This is the insulating body of a 12 kV indoor fuse link. It holds an arc in sand and carries a metal cap at each end. We need 30,000 a year.

Positions are from mid-length, the same both ways.
- An inner cap, 50 mm in bore, seats on the end face at 143.95 mm and on the outside back to 131.45 mm. Its rim is then rolled inward at 45°, down to about 48 mm across.
- An outer cap, 51.5 mm in bore, covers everything beyond 120.75 mm. Its 1 mm rim is rolled in to 48 mm across and must hook behind the body at 121.75 mm.
- An O-ring, 46 × 3 mm, seals under the outer cap with 10 to 30 % squeeze.
- Inside, a core 28 mm across needs at least 5 mm of sand round it.
- Outside diameter is 50 to 54 mm.
- It must insulate in condensing damp for 20 years and withstand arc heat.

Arc heat on the inside and damp on the outside point to glazed porcelain. An even tube can be extruded, turned green and fired. Firing shifts the sizes, so ends, seats and grooves are ground afterwards.

The tube is 52 mm outside and 39 mm inside, which leaves 5.5 mm of sand round the core. The 50 mm seats take the inner caps.

Two grooves at each end do the holding. The one nearer the end has a 47 mm floor and a 45° flank for the inner rim to be rolled down. It also houses the O-ring: the gap to the outer cap is (51.5 − 47)/2 = 2.25 mm, a 25 % squeeze. The second groove gives the outer rim room to roll in. Between them stands a land 51 mm across and 3.5 mm long, which backs the O-ring and gives the outer rim a 1.5 mm hook. Under the grooves 4 mm of wall remains. Edges are rounded or chamfered against chipping.

The model, in build123d:

```python
"""Barrel."""

from build123d import *

body_l = 291.5
skirt_l = 25
cap_t = 1
barrel_r, rim_gap, edge = 26, 1.5, 0.8  # the gap is the room in which a rim is rolled down
bore_r, seat_r, seat_l = 19.5, 25, 12.5  # bore, and ground seats for the inner caps
groove_depth, groove_round = 1.5, 0.5  # two ground grooves at each end: inner rim and O-ring, outer rim
land_r, land_l, land_round = 25.5, 3.5, 1.3  # between them: backs the O-ring, and the outer rim hooks behind it
inner_t = 0.8
groove_r = seat_r - groove_depth
barrel_z = body_l / 2 - cap_t - inner_t
seat_z = barrel_z - seat_l
rim_z = body_l / 2 - skirt_l
groove_z, land_z, seal_z = rim_z - rim_gap, rim_z + cap_t, rim_z + cap_t + land_l


def half_section(*corners):
    """A sketch to revolve about z, through corners (r, z) or (r, z, fillet)."""
    with BuildSketch() as sketch:
        Polygon(*[c[:2] for c in corners], align=None)
        for r, z, size in [c for c in corners if len(c) == 3]:
            fillet(sketch.vertices().sort_by_distance((r, z, 0))[0], size)
    return Plane.XZ * sketch.sketch


with BuildPart() as barrel:
    revolve(half_section(
        (bore_r, 0), (barrel_r, 0), (barrel_r, groove_z, edge), (groove_r, groove_z, groove_round),
        (groove_r, land_z, groove_round), (land_r, land_z, land_round), (land_r, seal_z, groove_round),
        (groove_r, seal_z, groove_round), (groove_r, seat_z - groove_depth), (seat_r, seat_z), (seat_r, barrel_z - edge),
        (seat_r - edge, barrel_z), (bore_r + edge, barrel_z), (bore_r, barrel_z - edge)), Axis.Z)
    mirror(about=Plane.XY)

result = barrel.part
```
